- Lower shell and chassis of a 305 g tracked toy robot; 20,000 yearly; falls from 0.75 m.
- Millimetres from the floor midway between the wheels: x left, y rear, z up.
- Upper body: seam z 13.4, 92.4 wide, y −55.8 to 52, wall 1.7; screws (±33,−43), (±28.5,45.7), seats z 28.
- Axles: y ±31.2, z 20. Rear: 12×10 gearmotors, faces x ±43.25, clamp screws x ±33.5, y 21.4 and 41. Front: 3.2 knurled pins, heads x ±43.35.
- Side covers: screws y ±4.5, z 20, seats x ±55.6.
- Cell: 44 g, 18.4×68, centre (5,8.4,19.65); strap screws (±18.3,−12), (0,23).
- Speaker: 28 across, y −17.5.
- Main board: underside z 31, screws (±32,−10), (±18,44.5); rear sockets x ±7.2.
- Floor board: underside z 12, screws (±24,−44.4); five sensors, pitch 8, y −35.1; microphone (−23,−38); slider (22.8,−39.8); port mouth (0,−54,9.75).
- Tool pins: three 4.85 bores, pitch 8, z 19, face y −56.6, lips opening 7 deep.

All these neighbours locate on this piece, so one ABS moulding carries all the seats and the axles stay in line without adjustment. The floor is 1.8 mm thick. The side walls are 2.95 mm, which leaves a lip of about 1 mm to stand inside the body's wall.

The mould draws up and down, with slides for the bumper and both cheeks. Motors drop into saddles from above, their shafts entering open slots. Each idler pin presses 0.05 mm tight into a boss about 7 mm long.

In a fall on its side the 44 g cell would shoot sideways, so a 1.4 mm rib stands at each end of it with two webs behind. The side covers' posts are tied by webs and rounded 0.9 mm at their roots.

Behind the bumper's bores a 1 mm slot, cored from above, lets the pins' lips spring out.

The part in FreeCAD (millimetres):

```python
"""Base."""

import math
import FreeCAD as App
import Part
from FreeCAD import Vector

X, Y, Z = Vector(1, 0, 0), Vector(0, 1, 0), Vector(0, 0, 1)
SIDES = (1, -1)
DRAFT, BOSS_DRAFT = 0.6, 0.9
FAR = 75
FLOOR_Z = 8
SEAM_Z = 13.4
KEEL = [(FLOOR_Z, 42.8, -52.3, 147, 10.6, 48.6, 13.6), (11.3, 46.15, -55.75, 150, 14, 51.95, 17)]
WAIST = (SEAM_Z, 46.2, -55.8, 150, 14, 52, 17)
SHOULDER = (34, 45.8, -55.3, 140, 14.5, 51.6, 16.5)
BODY_WALL = 1.7
BASE_WALL = 2.95
FLOOR = 1.8
FLOOR_TOP, FLOOR_FILLET = FLOOR_Z + FLOOR, 1.5
BUMPER = (29.8, 20, 24.8)  # half width at the foot and at the top, height
REAR_PANEL = (25, 20, 31)  # the base rises at the rear to frame the sockets
CHEEK = (36.5, 35.5, 26)  # and behind each track to carry the axles
PIN_PITCH, PIN_BORE, PIN_DEPTH, PIN_RECESS, PIN_RECESS_DEPTH = 8, 4.85, 7.8, 6.2, 0.8
PIN_CATCH = PIN_DEPTH - PIN_RECESS_DEPTH
PAD_Y, PAD_Z, PAD = -56.6, 19, (31.5, 8.3)
LIP_SLOT, LIP_WALL = 1, 1.25  # behind the bumper's holes
PAD_BACK = PAD_Y + PIN_CATCH + LIP_SLOT + LIP_WALL
AXLE_Y, AXLE_Z, TRACK_X = 31.2, 20, 53.2
WHEEL_W = 10.8
WHEEL_X = TRACK_X - WHEEL_W / 2
PIN_KNURL_D = 3.2
CHEEK_IN = WAIST[1] - BASE_WALL + 0.1
IDLER_BOSS_X = 50.5
POST_Y = 4.5
POST_X = 55.6
POST_ROOT_X = 45.9
POST_FILLET = 0.9
PILOT = 1.6
CLEAR = 2.3
BOSS_D = 4.2
WELL_D = 4.6
SMALL_PILOT = 1.35
SHELL_SCREWS = [(s * x, y) for s in SIDES for x, y in ((33, -43), (28.5, 45.7))]
TOWER_Z, TOWER_FLOOR = 28, 2
MAIN_Z, MAIN_SCREWS = REAR_PANEL[2], [(s * x, y) for s in SIDES for x, y in ((32, -10), (18, 44.5))]
MOTOR_X = CHEEK_IN - 0.1
MOTOR = (12, 10)
GEARBOX_L = 9
CLAMP_X = MOTOR_X - GEARBOX_L - 0.75
CLAMP_SPAN = 19.6
CLAMP_Z = 21
CLAMP_DRAW = 0.15
CELL_D, CELL_L, CELL_Y, CELL_Z = 18.4, 68, 8.4, 19.65  # 18650 with its protection board
CELL_X = 5  # it lies to the left, so that the legs of its socket on the main board stand beyond its end
CELL_STOP, CELL_BRACE = (1.4, 8), (3.4, 1.2)  # the rib at each of its ends, thick and wide, and the two webs behind that, long and thick
SPEAKER_D, SPEAKER_H, SPEAKER_Y = 28, 5.2, -17.5
RETAINER_Z = FLOOR_TOP + SPEAKER_H
RETAINER_SCREWS = [(18.3, -12), (-18.3, -12), (0, 23)]
PORT = (9.9, 4.5)
PORT_PLAY = 0.2
USB = (8.94, 3.26, 7.35)  # USB-C receptacle
USB_X = -7.2
REAR_PORT_X = 7.2
FLOOR_BOARD_Z = 12
FLOOR_SCREWS = [(s * 24, -44.4) for s in SIDES]
SENSORS, MICROPHONE = [(8 * k, -35.1) for k in range(-2, 3)], (-23, -38)
SENSOR_PAIR, SENSOR_WINDOW, SENSOR_WALL = 3.1, 1.8, 1.2  # each line sensor is a lensed emitter and a lensed receiver, with a window each and a wall between them
SLIDER_AT, SLIDER_TRAVEL, SLIDER_NUB, SLIDER_PLAY = (22.8, -39.8), 1.5, (3, 1.8), 0.25


def slope(degrees):
    return math.tan(math.radians(degrees))


def placed(shape, at, x_dir, y_dir):
    """The shape with its origin moved to `at` and its x and y axes turned to the given directions."""
    turn = App.Rotation(x_dir, y_dir, x_dir.cross(y_dir), "ZXY")
    return shape.transformed(App.Placement(Vector(at), turn).toMatrix())


def post(at, way, length, d, draft=DRAFT):
    """A round boss or core pin of diameter d at `at`, which narrows along `way`; a negative draft widens it."""
    if draft:
        return Part.makeCone(d / 2, d / 2 - length * slope(draft), length, Vector(at), way)
    return Part.makeCylinder(d / 2, length, Vector(at), way)


def block(x0, x1, y0, y1, z0, z1, draft=DRAFT):
    """A rib or pocket with that outline at z0, which narrows toward z1."""
    w, d, h = abs(x1 - x0), abs(y1 - y0), abs(z1 - z0)
    lean = h * slope(draft)
    wedge = Part.makeWedge(-w / 2, 0, -d / 2, lean - d / 2, lean - w / 2, w / 2, h, d / 2, d / 2 - lean, w / 2 - lean)
    return placed(wedge, ((x0 + x1) / 2, (y0 + y1) / 2, z0), X, Z if z1 > z0 else -Z)


def slot(length, width, z):
    """The outline of a slot along x, with round ends."""
    r, c = width / 2, (length - width) / 2
    return Part.Wire([
        Part.LineSegment(Vector(-c, -r, z), Vector(c, -r, z)).toShape(),
        Part.Arc(Vector(c, -r, z), Vector(c + r, 0, z), Vector(c, r, z)).toShape(),
        Part.LineSegment(Vector(c, r, z), Vector(-c, r, z)).toShape(),
        Part.Arc(Vector(-c, r, z), Vector(-c - r, 0, z), Vector(-c, -r, z)).toShape(),
    ])


def slot_boss(length, width, height, draft):
    """A slot-shaped boss on z = 0, which narrows upward."""
    lean = height * slope(draft)
    return Part.makeLoft([slot(length, width, 0), slot(length - 2 * lean, width - 2 * lean, height)], True, True)


def pilot(at, way, depth, d=PILOT):
    """The cored hole for a thread-forming screw, with its lead-in."""
    return post(at, way, depth, d + depth * slope(0.7), 0.7).fuse(post(at, way, 0.4, d + 0.6, 35))


def pin_hole(at, way, depth=PIN_CATCH + 0.1, bore=PIN_BORE):
    mouth = Vector(at) + way * PIN_RECESS_DEPTH
    recess = post(Vector(at) - way, way, 1 + PIN_RECESS_DEPTH, PIN_RECESS + 0.13, 2)
    return post(at, way, depth, bore, 0).fuse(recess).fuse(post(mouth, way, 0.3, bore + 0.5, 45))


def plan(row, inset=0.0, z=None):
    """The outline of one row seen from above: a bowed front, straight sides and a flat back."""
    height, half, front, arc, nose, rear, tail = row
    half, front, arc, nose, rear, tail = half - inset, front + inset, arc - inset, nose - inset, rear - inset, tail - inset
    z = height if z is None else z

    # the nose rounds touch the bow from inside and the sides
    middle = front + arc
    nose_x = half - nose
    nose_y = middle - math.sqrt((arc - nose) ** 2 - nose_x ** 2)
    bow_x = nose_x * arc / (arc - nose)
    bow_y = middle + (nose_y - middle) * arc / (arc - nose)
    turn = math.atan2(nose_y - middle, nose_x) / 2
    cheek_x, cheek_y = nose_x + nose * math.cos(turn), nose_y + nose * math.sin(turn)
    k = tail * (1 - math.sqrt(0.5))

    def p(x, y):
        return Vector(x, y, z)

    outline = [
        Part.Arc(p(-bow_x, bow_y), p(0, front), p(bow_x, bow_y)),
        Part.Arc(p(bow_x, bow_y), p(cheek_x, cheek_y), p(half, nose_y)),
        Part.LineSegment(p(half, nose_y), p(half, rear - tail)),
        Part.Arc(p(half, rear - tail), p(half - k, rear - k), p(half - tail, rear)),
        Part.LineSegment(p(half - tail, rear), p(tail - half, rear)),
        Part.Arc(p(tail - half, rear), p(k - half, rear - k), p(-half, rear - tail)),
        Part.LineSegment(p(-half, rear - tail), p(-half, nose_y)),
        Part.Arc(p(-half, nose_y), p(-cheek_x, cheek_y), p(-bow_x, bow_y)),
    ]
    return Part.Wire([c.toShape() for c in outline])


def base_zone():
    """All that lies below the seam between base and body."""
    zone = block(-FAR, FAR, -FAR, FAR, -10, SEAM_Z, 0)
    walls = [((0, -40, 0), X, BUMPER, 7), ((0, FAR, 0), X, REAR_PANEL, 1.5), ((40, 0, 0), Y, CHEEK, 1.5), ((-FAR, 0, 0), Y, CHEEK, 1.5)]
    risers = []
    for at, along, (foot, top, height), radius in walls:
        points = [(foot + 8, 0), (foot + 8, SEAM_Z), (foot, SEAM_Z), (top, height), (-top, height), (-foot, SEAM_Z), (-foot - 8, SEAM_Z), (-foot - 8, 0), (foot + 8, 0)]
        riser = Part.Face(Part.makePolygon([Vector(x, y, 0) for x, y in points])).extrude(Z * (FAR - 40))
        corners = [e for e in riser.Edges if e.BoundBox.ZLength > 1 and abs(e.CenterOfMass.x) < foot + 1]
        risers.append(placed(riser.makeFillet(radius, corners), at, along, Z))
    return zone.fuse(risers).removeSplitter()


def base_room(wall=BASE_WALL, floor=FLOOR_TOP):
    room = Part.makeLoft([plan(KEEL[0], wall - 2, floor), plan(WAIST, wall, 12.3), plan(WAIST, wall - 0.25, 35)], True, True)
    return room.makeFillet(FLOOR_FILLET, [e for e in room.Edges if abs(e.CenterOfMass.z - floor) < 1e-3])


def port_channel():
    """The way along which the front socket slides into its tunnel."""
    half = PORT[0] / 2 + PORT_PLAY
    return block(-half, half, PAD_BACK - 0.1, -37.8, FLOOR_BOARD_Z + 0.1, FLOOR_BOARD_Z - PORT[1] - 0.1, 0)


def base_pockets():
    """What is cored from below: the screw wells, the room under the bumper's pin holes, and the notches round the front port."""
    wells = [post((x, y, TOWER_Z - TOWER_FLOOR), -Z, TOWER_Z, WELL_D, -DRAFT) for x, y in SHELL_SCREWS]
    notches = [block(s * 7.05, s * 10.5, -60, -51, 5, 10.2) for s in SIDES] + [block(-4.1, 4.1, -60, -51, 5, FLOOR_BOARD_Z - PORT[1] - 0.05)]
    return wells + notches + [block(a, b, -52.4, PAD_Y + PIN_CATCH - 0.6, 5, PAD_Z - 3.7) for a, b in ((-10.7, -6.4), (-4.2, 4.2), (6.4, 10.7))]


def bumper_holes():
    half = PORT[0] / 2 + PORT_PLAY
    y, z = PAD_BACK - 9.4, FLOOR_BOARD_Z - PORT[1] - 0.2
    tunnel = Part.makeWedge(-half - 0.1, y, z, z + 0.1, -half, half + 0.1, y + 9.5, z + PORT[1] + 0.4, z + PORT[1] + 0.3, half)
    return [pin_hole((PIN_PITCH * k, PAD_Y, PAD_Z), Y) for k in (-1, 0, 1)] + [tunnel]


def lip_slot():
    """Cored from above behind the bumper's three holes: the pins' lips spring out into it."""
    half = PIN_PITCH + PIN_RECESS / 2 - 0.1
    return block(-half, half, PAD_Y + PIN_CATCH, PAD_Y + PIN_CATCH + LIP_SLOT, PAD_Z - PIN_RECESS / 2, PAD_Z + 5, 0)


def idler_hole(s):
    return post((s * (CHEEK_IN - 0.5), -AXLE_Y, AXLE_Z), X * s, 9, PIN_KNURL_D - 0.05, 0)


def shaft_slot(s):
    """The motor's shaft drops into a slot"""
    def p(y, z):
        return Vector(s * 45 - 2.2, AXLE_Y + y, AXLE_Z + z)

    round_end = Part.Arc(p(-2.1, 0), p(0, -2.1), p(2.1, 0)).toShape()
    sides = Part.makePolygon([p(2.1, 0), p(2.3, 8), p(-2.3, 8), p(-2.1, 0)])
    return Part.Face(Part.Wire([round_end] + sides.Edges)).extrude(X * 4.4)


def floor_pilots():
    return [pilot((x, y, FLOOR_BOARD_Z), -Z, FLOOR_BOARD_Z - FLOOR_Z + 0.2, SMALL_PILOT) for x, y in FLOOR_SCREWS]


def cell_stops(foot):
    """A rib at each end of the cell, braced from behind against a fall on the robot's side"""
    (thick, wide), (long, web), face = CELL_STOP, CELL_BRACE, CELL_L / 2 + 0.1
    ribs = [block(CELL_X + s * face, CELL_X + s * (face + thick), CELL_Y - wide / 2, CELL_Y + wide / 2, foot, CELL_Z) for s in SIDES]
    return ribs + [block(CELL_X + s * face, CELL_X + s * (face + thick + long), CELL_Y + t * (wide / 2 - web), CELL_Y + t * wide / 2, foot, CELL_Z) for s in SIDES for t in SIDES]


def cover_posts():
    """The two posts of a side cover and the webs that brace them, rounded into a foot that lies in the cheek. z = 0 is their root"""
    length = POST_X - POST_ROOT_X
    width = 4 * POST_Y + 1.6
    foot = Part.makeBox(width, 11, 1, Vector(-width / 2, -5.5, -1))
    pins = [post((t * POST_Y, 0, length), -Z, length, BOSS_D + 0.1, -DRAFT) for t in SIDES]
    webs = [slot_boss(4 * POST_Y - 1, 1.7, length - 1.2, 1)]
    webs += [placed(slot_boss(8.8, 1.7, length - 1.2, 1), (t * POST_Y, 0, 0), Y, -X) for t in SIDES]
    posts = foot.fuse(pins + webs).removeSplitter()
    root = [e for e in posts.Edges if abs(e.CenterOfMass.z) < 1e-3 and abs(e.CenterOfMass.x) < width / 2 - 0.1 and abs(e.CenterOfMass.y) < 5.4]
    return posts.makeFillet(POST_FILLET, root)


def make_base():
    sink = FLOOR_TOP - 0.4
    bosses = [(x, y, MAIN_Z, 6) for x, y in MAIN_SCREWS] + [(x, y, RETAINER_Z, 5.4) for x, y in RETAINER_SCREWS]
    bosses += [(s * CLAMP_X, AXLE_Y + t * CLAMP_SPAN / 2, CLAMP_Z - CLAMP_DRAW, 6) for s in SIDES for t in SIDES]

    # saddles for the cell and the motors' cans
    saddles = [block(x - 0.8, x + 0.8, CELL_Y - 10.6, CELL_Y + 10.6, sink, CELL_Z - 2) for x in (-23, 23)]
    saddles += [block(x - 0.8, x + 0.8, AXLE_Y - span, AXLE_Y + span, sink, AXLE_Z - 0.5) for s in SIDES for x, span in ((s * CLAMP_X, CLAMP_SPAN / 2), (s * 23, 7.8))]
    cell = post((-30, CELL_Y, CELL_Z), X, 60, CELL_D + 0.1, 0)
    cans = post((-40, AXLE_Y, AXLE_Z), X, 80, MOTOR[0] + 0.1, 0)
    cans = cans.common(Part.makeBox(80, 20, MOTOR[1], Vector(-40, AXLE_Y - 10, AXLE_Z - MOTOR[1] / 2)))
    cradle = [saddle.cut([cell, cans]) for saddle in saddles]

    base = Part.makeLoft([plan(row) for row in (*KEEL, WAIST, SHOULDER)], True, True)
    base = base.common(base_zone())
    lip = Part.makeLoft([plan(WAIST, BODY_WALL + 0.15, SEAM_Z - 0.5), plan(WAIST, BODY_WALL + 0.25, SEAM_Z + 1.8)], True, True)  # lip inside the body
    base = base.fuse(lip).cut(base_room())
    pad = placed(slot_boss(PAD[0] + 0.6, PAD[1] + 0.6, 2.2, 8), (0, PAD_Y + 2.2, PAD_Z), X, Z)
    base = base.fuse(pad)
    base = base.fuse([block(-12.2, 12.2, -53.2, PAD_BACK + 0.1, sink, PAD_Z + 3.7), block(-7.2, 7.2, -53.4, -36.3, FLOOR_TOP - 0.1, 6.2, 9)])

    # towers, bosses and ribs on the floor
    base = base.fuse([post((x, y, TOWER_Z), -Z, TOWER_Z - sink, WELL_D + 2.4, -DRAFT) for x, y in SHELL_SCREWS])
    base = base.fuse([post((x, y, z), -Z, z - sink, BOSS_D - 0.3, -BOSS_DRAFT) for x, y, z, _ in bosses])
    base = base.fuse([post((x, y, FLOOR_BOARD_Z), -Z, FLOOR_BOARD_Z - sink, BOSS_D - 0.4, 0) for x, y in FLOOR_SCREWS])
    base = base.fuse(cradle)
    base = base.fuse([block(s * 39.5, s * (CHEEK_IN + 0.3), AXLE_Y - 0.7, AXLE_Y + 0.7, sink, AXLE_Z - MOTOR[1] / 2) for s in SIDES])
    base = base.fuse(cell_stops(sink))
    seat = post((0, SPEAKER_Y, sink), Z, 1, SPEAKER_D + 2.6, 0).cut(post((0, SPEAKER_Y, sink), Z, 1, SPEAKER_D + 0.2, 0))  # speaker seat
    seat = seat.common(Part.makeBox(40, 15, 1, Vector(-20, SPEAKER_Y - 7.5, sink)))
    base = base.fuse(seat.Solids)
    base = base.fuse(post((*MICROPHONE, sink), Z, FLOOR_BOARD_Z - sink - 0.1, 3.6, 0))
    base = base.fuse([block(x - SENSOR_WALL / 2, x + SENSOR_WALL / 2, y - 2, y + 2, sink, FLOOR_BOARD_Z - 0.15, 0) for x, y in SENSORS])

    # outside the cheeks: idler bosses and the posts of the side covers
    posts = cover_posts()
    for s in SIDES:
        base = base.fuse([post((s * 45, -AXLE_Y, AXLE_Z), X * s, WHEEL_X - 45.3, 9, 1), post((s * 45, -AXLE_Y, AXLE_Z), X * s, IDLER_BOSS_X - 45, 6.1),
                          placed(posts, (s * POST_ROOT_X, 0, AXLE_Z), Y, Z * s)])
        base = base.cut([idler_hole(s), *(pilot((s * POST_X, t * POST_Y, AXLE_Z), X * -s, 9) for t in SIDES)])
        base = base.cut(shaft_slot(s))
    base = base.removeSplitter()

    # openings
    base = base.cut([*bumper_holes(), lip_slot(), port_channel()])
    base = base.cut([*base_pockets(), *floor_pilots(), *(pilot((x, y, z), -Z, depth) for x, y, z, depth in bosses)])
    base = base.cut([post((x, y, TOWER_Z), -Z, TOWER_FLOOR + 0.1, CLEAR, 0) for x, y in SHELL_SCREWS])
    base = base.cut([block(x - w / 2 - 0.22, x + w / 2 + 0.22, 47, 54, MAIN_Z + 1, MAIN_Z - h - 0.15) for x, (w, h) in ((USB_X, USB[:2]), (REAR_PORT_X, PORT))])

    # line sensor windows, speaker grille and the slider's slot
    depth = FLOOR_TOP - 6
    windows = [post((x + s * SENSOR_PAIR / 2, y, 6), Z, depth, SENSOR_WINDOW, 0) for x, y in SENSORS for s in SIDES]
    grille = [post((0, SPEAKER_Y, 6), Z, depth, 1.8, 0)]
    for k in (1, 2, 3):
        for i in range(6 * k):
            angle = 2 * math.pi * i / (6 * k)
            grille.append(post((3.5 * k * math.cos(angle), SPEAKER_Y + 3.5 * k * math.sin(angle), 6), Z, depth, 1.8, 0))
    w, d = SLIDER_NUB[0] + SLIDER_TRAVEL + 2 * SLIDER_PLAY, SLIDER_NUB[1] + 0.3
    slider = Part.makeBox(w, d, depth, Vector(SLIDER_AT[0] + SLIDER_TRAVEL / 2 - w / 2, SLIDER_AT[1] - d / 2, 6))
    base = base.cut(windows + grille + [slider])
    base = base.cut(post((*MICROPHONE, 7), Z, 6, 1.2, 0))
    return base.removeSplitter()


result = make_base()
Part.show(result)
```
